This part closes the underside of a survey glider's hollow right wing panel. Distances: x outboard from the aircraft's centre, y aft from its nose, z up from the foot of the tail wheel.

- Hollows to close: x 18 to 895; front edge from y 322 at the root to 384, rear edge from y 480 to 457.
- Carbon joiner tube, 10 mm, at y 374, z 139, out to x 450. Its channel in the panel is 10.2 wide and open below. In a 4 g pull-out the wing bears up on it with 39 N near its outer end.
- Leave open: servo bays at x 239 to 281 and x 490 to 532, aft of y 395, and the rods running aft from them.
- The wing's underside ends about 6 mm ahead of the hinge lines, which lie at y 496 (x 62), 488 (x 340) and 467 (x 755).
- Grass landings: when a wing drops, the ground must not reach the control horn first (x 528, down to z 115; pod keel at z 12). Panel ribs stand at x 557 and 745.
- Must lie flush with the wing's aerofoil. 3,000 a year.

A long, light, curved lid at this volume suits bead foam, moulded to the wing's own lower surface. It is 3.5 mm thick and is glued flush into the panel. Two notches in the rear edge leave the servo bays open.

The joiner's channel opens downward, so the cover has to be its floor. A rib 8 wide runs from x 14 to 450 and rises to the tube's underside. If the 39 N bears on only the last 30 mm, the foam would see 39 / (8 x 30) = 0.16 MPa over the full width. But the tube is round: on a plain flat top, sunk in by 1 mm, it would bear on only 6 mm, at 0.22 MPa, and it would have to sink 2 mm to reach all 8. A hollow to suit the tube would run out in edges thinner than the 3 mm that beads fill. Instead, the rib's flat top is 0.5 mm lower from x 410 to 450, and a PET strip 8 x 40 x 0.5 is glued in there, flush with the rest. It spreads the load over all 8 mm, at 0.16 MPa. Bending across the tube stresses it to 0.16 x 4² / 2 / (0.5² / 6) = 31 MPa; PET yields at about 50.

Two skid fences, about 17 mm deep, stand under the panel's ribs so that a knock doesn't fall on thin skin. They narrow from 8 x 100 at the wing to 4 x 24 at the foot and sweep forward. The outer one, at x 745, reaches z 124. It touches when the aircraft leans about 8.5° on its keel; the horn would touch at 11°.

The part in CadQuery (millimetres):

```python
"""Right spar cover, mirrored from the left one: x runs toward the left wing here, so this cover lies at negative x."""

import math
import cadquery as cq

FOAM_PLAY = 0.2
HALF_SPAN, INCIDENCE, WASHOUT = 1000, 3.5, 1.5  # the tips stand flatter than the root, which therefore stalls first
WING_PLAN = [(12, 308, 536, 117.5, 28), (340, 309, 527, 123, 25), (550, 313, 516, 132, 22), (755, 328, 504, 140.5, 18), (800, 338, 503, 144, 17),
             (850, 352, 502, 152.5, 15), (910, 373, 502, 170, 12), (960, 401, 501, 188, 9), (990, 430, 495, 199.5, 6), (HALF_SPAN, 451, 481, 203, 4)]
WING = [(x, nose, tail, z + (tail - nose) * math.tan(math.radians(INCIDENCE - WASHOUT * (x / HALF_SPAN) ** 2)), z, thick) for x, nose, tail, z, thick in WING_PLAN]
CAMBER, WING_RIBS = 0.25, 36
TRAILING_EDGE = 3  # the thinnest edge that beads fill
FENCES = [(557, 413, 135.3), (745, 404, 142.6)]
FENCE_ROOT, FENCE_FOOT, FENCE_TOE, FENCE_SLOPE = (8, 100), (4, 24), (0, -32, -19), 0.02
JOINER_D = 10
JOINER_Y = 374
JOINER_Z = 139
COVER_PLAN = [(0, 317), (340, 318), (550, 322), (732, 336), (800, 349), (850, 363), (900, 380), (900, 464), (780, 468), (762, 449), (570, 459), (546, 460), (542, 393),
              (484, 397), (488, 468), (294, 477), (292, 395), (232, 395), (234, 479), (0, 485)]
COVER_T = 3.5
COVER_RIB = [(14, 121), (340, 126.5), (450, 130.5)]
STRIP_LENGTH, STRIP_T = 40, 0.5  # a PET strip, glued on the rib's outer end, spreads the joiner's load over the rib's width
UP = (0, 0, 1)


def stations(rows, count):
    """Rows at even steps, on curves that pass through the given ones without overshoot."""
    steps = [math.dist(a[:5], b[:5]) ** 0.8 for a, b in zip(rows, rows[1:])]
    rates = [[(v - u) / h for u, v in zip(a, b)] for a, b, h in zip(rows, rows[1:], steps)]
    slopes = [rates[0], *([2 * p * q / (p + q) if p * q > 0 else 0 for p, q in zip(a, b)] for a, b in zip(rates, rates[1:])), rates[-1]]
    out = []
    for i in range(count):
        s, k = i * sum(steps) / (count - 1), 0
        while k < len(steps) - 1 and s > steps[k]:
            s, k = s - steps[k], k + 1
        t, h = s / steps[k], steps[k]
        out.append([(1 + 2 * t) * (1 - t) ** 2 * a + t * (1 - t) ** 2 * h * p + t * t * (3 - 2 * t) * b + t * t * (t - 1) * h * q
                    for a, b, p, q in zip(rows[k], rows[k + 1], slopes[k], slopes[k + 1])])
    return out


def foil_point(rib, s, side, camber):
    """A point of a four-digit aerofoil at the fraction s of the chord; side 1 is the top."""
    x, nose_y, tail_y, nose_z, tail_z, thick = rib
    half = 5 * thick * (0.2969 * s ** 0.5 - 0.126 * s - 0.3516 * s ** 2 + 0.2843 * s ** 3 - 0.1036 * s ** 4) + TRAILING_EDGE / 2 * s * s
    mean = nose_z + (tail_z - nose_z) * s + camber * thick * s * (1 - s) * (5 - 2 * s)
    return cq.Vector(x, nose_y + (tail_y - nose_y) * s, mean + side * half)


def foil(rib, camber):
    points = [foil_point(rib, (k / 9) ** 2, math.copysign(1, k), camber) for k in range(-9, 10)]
    return cq.Wire.assembleEdges([cq.Edge.makeSpline(points, parameters=list(range(19))), cq.Edge.makeLine(points[-1], points[0])])


def wing_skin():
    return cq.Workplane(obj=cq.Solid.makeLoft([foil(rib, CAMBER) for rib in stations(WING, WING_RIBS)]))


def cover_plan():
    return cq.Workplane("XY", origin=(0, 0, 100)).polyline(COVER_PLAN).close()


def skid_fence():
    root = cq.Workplane(cq.Plane((0, 0, 0), (0, 1, -FENCE_SLOPE), (0, FENCE_SLOPE, 1))).ellipse(FENCE_ROOT[1] / 2, FENCE_ROOT[0] / 2)
    foot = cq.Workplane(cq.Plane(FENCE_TOE, (0, 1, 0), UP)).ellipse(FENCE_FOOT[1] / 2, FENCE_FOOT[0] / 2)
    return cq.Workplane(obj=cq.Solid.makeLoft([root.val(), foot.val()]))


def make_left_spar_cover():
    skin = wing_skin()
    cover = skin
    for place in FENCES:  # each stands under a rib of the panel
        cover = cover.union(skid_fence().translate(place))
    cover = cover.intersect(cover_plan().extrude(80)).cut(skin.translate((0, 0, COVER_T)))

    # the rib that carries the joiner
    top, inner, outer = JOINER_Z - (JOINER_D + FOAM_PLAY) / 2, COVER_RIB[0][0], COVER_RIB[-1][0]
    rib = (
        cq.Workplane("XZ", origin=(0, JOINER_Y, 0))
        .polyline([*COVER_RIB, (outer, top - STRIP_T), (outer - STRIP_LENGTH, top - STRIP_T), (outer - STRIP_LENGTH, top), (inner, top)])
        .close()
        .extrude(JOINER_D / 2 - 1, both=True)
    )
    return cover.union(rib)


result = make_left_spar_cover().mirror("YZ")
```
